A central lock raises a steel lug beside each drawer, and your catch on the drawer must butt against it. If the drawer is shut after locking, the catch has to give way, pass the lug and spring out behind it.

Datum: the outer face of the drawer's side. The lug covers the space from 4 to 15.6 mm out, where it curves into its bar with a 4 mm inside radius. With the drawer shut, leave 2 mm between your tip and the lug's rear face. The drawer side has two 4.3 mm rivet holes in line, 9 mm under the slide, 60.4 and 73.4 mm behind the lug's rear face.

The height available, below the slide, is 18 mm. The raised lug comes up from below and ends 8.5 mm under the slide. A pull on the locked drawer brings 220 N. Indoor use; 9,000 a year.

It has to be a spring one way and a strut the other. A leaf of 0.8 mm spring steel, 14 mm high, is riveted at its rear and leans out at 9° over a free length of 50 mm. Its tip stands about 8 mm out, well behind the lug's edge.

Passing the lug bends the leaf most when contact is about 41 mm from the bend, where it must yield 3.2 mm. The stress is 1.5 × 206,000 × 0.8 × 3.2 / 41² = about 470 MPa, which hardened strip takes.

Under a pull, the tip slides outward until the lug's curve holds it. As a strut fixed at one end and held at the other, the leaf buckles near 1 kN, against 220 N.

It is laser cut from hard strip, with one shallow bend at 4 mm inside radius. Tumbling removes burrs that could start cracks, and it is blackened.

The model, in FreeCAD:

```python
"""Catch. Its tip butts on the raised lug; a drawer that is shut after locking bends it inward, and it snaps out behind the lug."""

from math import cos, radians, sin, tan
import FreeCAD as App
import Part
from FreeCAD import Vector

THIN = 0.8
SPRING_R = 4
RIVET_HOLE = 4.3
CATCH_H = 14
CATCH_FREE = 50
CATCH_ROOT = 30
CATCH_ANGLE = 9
CATCH_RIVETS = [9, 22]  # behind the bend

m, angle = THIN / 2, radians(CATCH_ANGLE)
c, s = cos(angle), sin(angle)

# centre of the bend, and middle of the tip
bend_x, bend_y = THIN + SPRING_R, (SPRING_R + m) * tan(angle / 2)
tip_x, tip_y = m + CATCH_FREE * s, -CATCH_FREE * c
outer_r = SPRING_R + THIN
z = -CATCH_H / 2


def bend_point(r, a):
    return Vector(bend_x - r * cos(a), bend_y - r * sin(a), z)


root_outer = Vector(0, CATCH_ROOT, z)
root_inner = Vector(THIN, CATCH_ROOT, z)
tip_outer = Vector(tip_x - m * c, tip_y - m * s, z)
tip_inner = Vector(tip_x + m * c, tip_y + m * s, z)
outer = [bend_point(outer_r, a) for a in (0, angle / 2, angle)]
inner = [bend_point(SPRING_R, a) for a in (angle, angle / 2, 0)]

profile = [
    Part.LineSegment(root_outer, outer[0]),
    Part.Arc(*outer),
    Part.LineSegment(outer[2], tip_outer),
    Part.LineSegment(tip_outer, tip_inner),
    Part.LineSegment(tip_inner, inner[0]),
    Part.Arc(*inner),
    Part.LineSegment(inner[2], root_inner),
    Part.LineSegment(root_inner, root_outer),
]
wire = Part.Wire([g.toShape() for g in profile])
catch = Part.Face(wire).extrude(Vector(0, 0, CATCH_H))

rivet_holes = [
    Part.makeCylinder(RIVET_HOLE / 2, THIN, Vector(0, y, 0), Vector(1, 0, 0))
    for y in CATCH_RIVETS
]

result = catch.cut(rivet_holes)
Part.show(result)
```
